A short shaft carries up to 7 N m across a robot's wrist, from a mitre gear to a bevel pinion that turns the tool. All places are measured along it from the tool's axis: two 12 x 32 x 10 mm ball bearings at 59 to 69 mm and 78 to 88 mm; the bevel pinion, with a 15 mm bore that has one flat 7 mm from its centre, backed by a shim at 57 mm and loaded at about 40 mm with 560 N; and the mitre gear, bored 9.545 mm and loaded at about 100 mm with 700 N, with its shim against the bearing at 88 mm and a set screw at 93.7 mm. It runs in grease, both gears are shimmed at assembly, and 300 shafts are needed a year.

The pinion overhangs its bearing's middle by 24 mm, so bending decides: 560 x 24 = 13.4 N m on 12 mm is about 80 MPa. The thin end carries more: the mitre gear's 700 N, 12 mm beyond the step, bends 9.5 mm at about 100 MPa, and 7 N m twists it with some 40. Plain C45 carries both, and no surface of it runs against a seal or a gear, so I don't harden it.

The shaft is turned from bar, 66 mm long. A collar of 17 mm, 2 mm wide, sits between the near bearing and the pinion's shim, and locates both. The 12 mm part ends 0.1 mm inside the far bearing, so the mitre gear's shim bears on the race and not on the shaft.

The pinion's seat is ground to 15.02 mm for a press fit, and its flat only sets the angle. The mitre gear must slide on for shimming, so its end is 9.525 mm, with a flat 0.5 mm deep for the set screw.

The part in build123d (millimetres):

```python
"""Cross shaft. It lies along Y with the tool's axis at y = 0, and runs toward -Y: what the brief puts at 57 mm is at y = -57."""

import math
from build123d import *

X = Vector(1, 0, 0)
Y = Vector(0, 1, 0)
ALONG_Y = Plane((0, 0, 0), X, Y)


def on_x(x, points):
    return [Vector(x, a, b) for a, b in points]


def at_x(x):
    return Plane.YZ.offset(x)


def band(circles, inset=0):
    """The face inside a band laid anticlockwise round circles (x, y, r); a negative r bends it inward, 0 is a corner."""
    circles = [(Vector(x, y), r - inset) for x, y, r in circles]
    normals = []
    for (a, ra), (b, rb) in zip(circles, circles[1:] + circles[:1]):
        normals.append(math.atan2((b - a).Y, (b - a).X) - math.acos((ra - rb) / (b - a).length))
    edges = []
    for k, (centre, r) in enumerate(circles):
        def spot(angle, centre=centre, r=r):
            return centre + Vector(math.cos(angle), math.sin(angle)) * r
        turn = (normals[k] - normals[k - 1]) % math.tau if r > 0 else -((normals[k - 1] - normals[k]) % math.tau)
        if r:
            edges.append(Edge.make_three_point_arc(spot(normals[k - 1]), spot(normals[k - 1] + turn / 2), spot(normals[k])))
        edges.append(Edge.make_line(spot(normals[k]), spot(normals[k], *circles[(k + 1) % len(circles)])))
    return Face(Wire(edges))


def rounded(corners, inset=0):
    """A polygon of corners (x, y) or (x, y, radius), listed anticlockwise."""
    circles = []
    for before, (x, y, *radius), after in zip(corners[-1:] + corners[:-1], corners, corners[1:] + corners[:1]):
        here, r = Vector(x, y), radius[0] if radius else 0
        a, b = (Vector(*before[:2]) - here).normalized(), (Vector(*after[:2]) - here).normalized()
        centre = here + (a + b).normalized() * (r / math.sin(math.acos(a.dot(b)) / 2)) if r else here
        circles.append((centre.X, centre.Y, r if b.cross(a).Z > 0 else -r))
    return band(circles, inset)


def oblong(a0, a1, b0, b1, radius=0):
    return rounded([(a0, b0, radius), (a1, b0, radius), (a1, b1, radius), (a0, b1, radius)])


def broken(profile, size=0.5):
    """A turned profile (radius, place along the axis), with a lead-in chamfer on each square outside corner."""
    points, out = [Vector(*p) for p in profile], []
    sense = sum(a.cross(b).Z for a, b in zip(points, points[1:] + points[:1]))
    for before, here, after in zip(points[-1:] + points[:-1], points, points[1:] + points[:1]):
        a, b = before - here, after - here
        square = here.X > 0 and abs(a.dot(b)) < 1e-6 and b.cross(a).Z * sense > 0
        cut = min(size, a.length * 0.3, b.length * 0.3)
        out += [here + a.normalized() * cut, here + b.normalized() * cut] if square else [here]
    return [(round(p.X, 4), round(p.Y, 4)) for p in out]


def turned(profile, plane=Plane.XY):
    """A profile (radius, height[, corner radius]) revolved about the plane's normal."""
    with BuildPart() as part:
        revolve(Plane(plane.origin, plane.x_dir, -plane.y_dir) * rounded(list(profile)), Axis(plane.origin, plane.z_dir))
    return part.part


def slab(sketch, plane, height, edge=0, draft=0):
    """A sketch extruded from a plane, narrowing by its draft, with a radius on the far edge."""
    face, way = plane * sketch, plane.z_dir * math.copysign(1, height)
    with BuildPart() as part:
        extrude(face if face.normal_at().dot(way) > 0 else -face, abs(height), taper=draft)
        if edge:
            fillet(part.faces().sort_by(Axis(plane.origin, way))[-1].edges(), edge)
    return part.part


def groove(start, end, way, width, depth):
    """A milled slot between two points on its floor."""
    floor = Plane(Vector(start), Vector(end) - Vector(start), way)
    return slab(band([(0, 0, width / 2), ((Vector(end) - Vector(start)).length, 0, width / 2)]), floor, depth)


SHAFT_Y = -111
RING_BACK, PINION_BACK, MITRE_BACK = 23, 57, 23  # from each pair's apex to the shoulders; a shim lies between shoulder and gear
ROD = 9.525
ROD_FLAT = (ROD / 2 - 0.5, 6.35)  # from the axis, and length. The mitre gear is set by a screw on this flat, and bonded with retaining compound (40 N m, against 7 at the peak)
NOSE = 15
NOSE_FLAT = 7
NOSE_R = NOSE / 2 + 0.012  # the bevel pinion is pressed on, so that flat and set screw only clock it
MITRE_SET = MITRE_BACK - 5.7
J5_BEARING_Y = SHAFT_Y + RING_BACK
HUB_END = -PINION_BACK - 2
CROSS_SHAFT_PROFILE = broken([(0, SHAFT_Y + 9), (ROD / 2, SHAFT_Y + 9), (ROD / 2, J5_BEARING_Y + 0.1), (5.995, J5_BEARING_Y + 0.1), (5.995, HUB_END), (8.5, HUB_END), (8.5, -PINION_BACK), (NOSE_R, -PINION_BACK), (NOSE_R, -36), (0, -36)], 0.3)
CROSS_SHAFT_FLAT = on_x(-ROD_FLAT[0], [(SHAFT_Y + MITRE_SET, z) for z in (-10, 10)])

with BuildPart() as part:
    add(turned(CROSS_SHAFT_PROFILE, ALONG_Y))
    add(slab(oblong(-PINION_BACK, -30, -10, 10), at_x(-NOSE_FLAT), -5), mode=Mode.SUBTRACT)
    add(groove(*CROSS_SHAFT_FLAT, -X, ROD_FLAT[1], 2), mode=Mode.SUBTRACT)

result = part.part
```
